Please design the flange on the inlet of an engine's silencer. The inlet is a tube of 168 outside with a 2.6 wall, and its end butts against the back of your flange.

In front comes a bellows whose flange is drilled to DN150 PN6: 265 outside, 12 thick, eight holes for M16 on a 225 circle, none of them on the vertical or horizontal centre lines. A 2 mm graphite gasket lies between. The bolts are 30 long under the head. They must be tightened from the bellows' side alone, as the silencer and a bracket leave little room behind.

The gas is at up to 550 °C and 0.05 bar, and the bellows pushes with 1.8 kN. 300 a year.

The bolts are tightened from the front alone, so the holes are threaded. A 30 mm bolt passes 12 mm of flange and 2 mm of gasket, which leaves 16 mm. I make the plate 16 thick, so the M16 bolts get one full diameter of thread and end flush with the back.

The outside, the circle and the eight holes follow DN150 PN6, with the first hole 22.5 degrees off the centre line. The bore is 162.8, the same as the tube's, so gas meets no step and the tube's wall has a flat face to be welded to.

The bellows' push is small, 1800 / 8 = 225 N for each bolt's share, and it presses the joint together. What loads the threads is the tightening. At 40 kN a bolt the gasket gets 8 x 40 = 320 kN, about 10 MPa even if it covers the whole face. An M16 thread 16 deep has some 700 mm² in shear, so it sees 40,000 / 700 = 57 MPa. S235 yields in shear at 235 / √3 = 136 MPa cold, which is how the bolts are tightened. At 550 °C it has some 0.6 of that, about 80 MPa, but only for a short time: over long running it creeps, and the bolts slacken. That doesn't strip the threads, as their load fades with it, and the joint needs little to stay shut: 0.05 bar on the whole 265 face parts it with 0.005 x 55,200 = 280 N, against the bellows' 1.8 kN. The bolts must be tightened again, cold, after the first hours under load. With that, S235 plate is enough. It is cut by laser and tapped, then welded on. It gets heat-resisting paint with the silencer, with the threads masked.

CAD program (OpenSCAD, mm):

```openscad
// Exhaust flange. z = 0 is its back, where the tube is welded on; the gasket lies on the face at z = t.

$fn = 192;

exhaust_d = 168;
exhaust_wall = 2.6;
exhaust_flange = 265;
exhaust_circle = 225;
exhaust_bolts = 8;
inlet_flange_t = 16;

exhaust_bore = exhaust_d - 2 * exhaust_wall;
t = inlet_flange_t;
hole = 16;
eps = 0.01;

// Tube, ring or washer along z from 0.
module make_tube(outside, inside, length) {
    difference() {
        cylinder(d = outside, h = length);
        translate([0, 0, -eps])
            cylinder(d = inside, h = length + 2 * eps);
    }
}

// Holes on a circle about the z axis, through a plate that stands on z = 0.
module drill(circle_d, count, start, diameter, depth) {
    for (k = [0 : count - 1])
        rotate([0, 0, start + k * 360 / count])
            translate([circle_d / 2, 0, -eps])
                cylinder(d = diameter, h = depth + 2 * eps);
}

difference() {
    make_tube(exhaust_flange, exhaust_bore, t);
    drill(exhaust_circle, exhaust_bolts, 180 / exhaust_bolts, hole, t);
}
```
